- Holds two glass prisms, about 3 g together, that turn the image upright inside a telescope.
- Datum: front face of a rib in the barrel, on the optical axis; the eye is behind.
- Barrel bore: 22.5 mm ahead of the rib, 21.6 through it (1 long), 23.2 behind.
- Both prisms are 9 mm wide. The first one's entry face lies 0.1 ahead of the datum, 4.5 to each side of the axis. From one edge a face slopes outward at 22.5°.
- The second follows after a 0.3 air gap, kept by an aluminium mask of that thickness, which bears on both prisms around the light. It ends in a flat 8.12 from the axis, on the side away from that slope.
- The pair ends 11.1 behind the datum.
- The light must be limited to an 8.4 mm circle just ahead of the entry face.
- Black inside; knocks when dropped.
- 8,000 a year.

Prisms need several seats in a fixed relation, and at 8,000 a year a moulding gives them all at once. I use black PC-ABS, shaped as an open cup so that one core draws straight out.

Two cheeks stand 9.05 mm apart at the floor, and 9.24 at the mouth because of their draft, and hold the prisms sideways. Between them runs a web cut to the prisms' outline: its slope carries the first prism, and its far end carries the second one's flat. One push on the second prism therefore seats both, and they are bonded there. For the second prism that is not enough: its flat is a triangle of 2.2 mm², of which the web covers about 1.6. In a drop at 1,000 g its 1.6 g pull with 16 N, or 10 MPa, about all that a bond to PC-ABS holds. Adhesive must therefore also run into the gaps between its sides and the cheeks, 0.12 mm wide at the mouth, which adds over 30 mm² on each side; the roof faces stay clean.

The floor is 1.1 mm thick, with an 8.4 mm hole that limits the light.

The body, 21.5 mm across with 0.5° of draft, passes through the rib. A flange of 22.3 mm rests on the rib's front and is bonded to it. The gate sits on a flat of that flange, 10.65 mm from the axis, which leaves 0.6 mm to the barrel for its stub.

The part in CadQuery (millimetres):

```python
"""Prism carrier. z runs toward the eye from the flange's front face, 1.2 ahead of the brief's datum.

A push on the roof prism (the second) seats both: the half-penta (the first) on the floor and the slope,
the roof prism's flat on the far end of the web, called rib below.
"""

from math import radians, sqrt, tan
import cadquery as cq

DRAFT = 0.5
SLOPE = tan(radians(DRAFT))
FINE = 0.5
PLAY = 0.05  # of the prisms between the cheeks, at the floor
PRISM = 9
ROOF_FLAT = 8
PRISM_LEAN = 22.5
MASK_T = 0.3
ROOF_SHIFT = MASK_T * tan(radians(PRISM_LEAN))  # the roof prism stands off along its ridge, so the ray leaves on the axis
CELL_THREAD = 23
CARRIER_D, CARRIER_FLANGE_D, CARRIER_FLANGE_T = 21.5, 22.3, 1.2
CARRIER_WALL, CHEEK_T, CARRIER_DEPTH, CARRIER_WINDOW = 1.1, 1.2, 11, 8.4
GATE_ROOM = 0.6  # between the barrel and a flat on the flange, for the gate's vestige
CARRIER_FLAT = (CELL_THREAD - FINE) / 2 - GATE_ROOM

top, rib = CARRIER_WALL + CARRIER_DEPTH, ROOF_FLAT + ROOF_SHIFT
flat_x = sqrt((CARRIER_FLANGE_D / 2) ** 2 - CARRIER_FLAT ** 2)

flange = (
    cq.Workplane("XY")
    .moveTo(flat_x, -CARRIER_FLAT)
    .threePointArc((0, CARRIER_FLANGE_D / 2), (-flat_x, -CARRIER_FLAT))
    .close()
    .extrude(CARRIER_FLANGE_T)
)
barrel = (
    cq.Workplane("XY", origin=(0, 0, CARRIER_FLANGE_T))
    .circle(CARRIER_D / 2)
    .extrude(top - CARRIER_FLANGE_T, taper=DRAFT)
)

# leaves two cheeks, and a web between them
cheek_top = CHEEK_T / 2 - CARRIER_DEPTH * SLOPE
cheek = (
    cq.Workplane("XZ")
    .polyline([
        (-CHEEK_T / 2, CARRIER_WALL),
        (CHEEK_T / 2, CARRIER_WALL),
        (cheek_top, top),
        (-cheek_top, top),
    ])
    .close()
    .extrude(CARRIER_D / 2, both=True)
)
cheek_x = (PRISM + PLAY + CHEEK_T) / 2
pockets = (
    cq.Workplane("XY", origin=(0, 0, CARRIER_WALL))
    .circle(CARRIER_D / 2 - CARRIER_WALL - CARRIER_DEPTH * SLOPE)
    .extrude(CARRIER_DEPTH, taper=-DRAFT)
    .cut(cheek.translate((-cheek_x, 0, 0)))
    .cut(cheek)
    .cut(cheek.translate((cheek_x, 0, 0)))
)

# the seats in that web
seats = (
    cq.Workplane("YZ")
    .polyline([
        (-PRISM / 2, CARRIER_WALL),
        (rib - CARRIER_DEPTH * SLOPE, CARRIER_WALL),
        (rib, top),
        (-PRISM / 2 - CARRIER_DEPTH * tan(radians(PRISM_LEAN)), top),
    ])
    .close()
    .extrude(CHEEK_T, both=True)
)
window = cq.Workplane("XY").circle(CARRIER_WINDOW / 2).extrude(CARRIER_WALL)

result = flange.union(barrel).cut(pockets).cut(seats).cut(window)
```
